480 a year, two per joint: a piece that fills the gap between an arm's flat eye and the cheek beside it, and makes the joint hold.

The eye is 8 mm thick and centred between two cheeks whose inner faces are 25 mm apart. Its flat is about 11.4 mm wide across the arm. A 7.9 mm sleeve runs through on the joint's axis. Screws squeeze the stack with 8.3 kN.

The joint must hold 7.0 N m at any angle, dry, and be reset by hand many times. The cheek has a recess that starts 8 mm from the axis, so stay inside that.

Two gaps share 25 − 8 = 17 mm, so each spacer is 8.5 mm long. The rest is about friction.

A 14 mm outside diameter puts the contact as far out as the cheek's recess allows, with 1 mm to spare. The bore is 8.2 mm, so the spacer slips freely over the sleeve, which carries it only while the screws are slack. After 0.3 mm chamfers, and where the eye's flat ends, about 70 mm² touches. The pressure is 8300 / 70 = 119 MPa, which 6061-T6 bears.

With a mean radius of 5.5 mm and friction of 0.15, the two faces of the eye hold 2 × 8300 × 0.0055 × 0.15 = 14 N m. That is nearly twice the need.

It is a plain turned ring with flat end faces, anodised and fitted dry. Teeth would hold more, but only in steps.

CAD program (OpenSCAD, mm):

```openscad
// Pivot spacer. Its plain, dry faces are squeezed between the arm's eye and the cheek, and hold the elbow at any angle.

$fn = 96;

small_edge = 0.3;
eye_w = 8;
spacer_d = 14;
spacer_bore = 8.2;
body_w = 25;
spacer_length = (body_w - eye_w) / 2;

module spacer() {
    rotate_extrude()
        translate([spacer_bore / 2, 0])
            chamfered_rectangle([(spacer_d - spacer_bore) / 2, spacer_length], small_edge);
}

module chamfered_rectangle(size, c) {
    polygon([
        [c, 0], [size.x - c, 0],
        [size.x, c], [size.x, size.y - c],
        [size.x - c, size.y], [c, size.y],
        [0, size.y - c], [0, c]
    ]);
}

spacer();
```
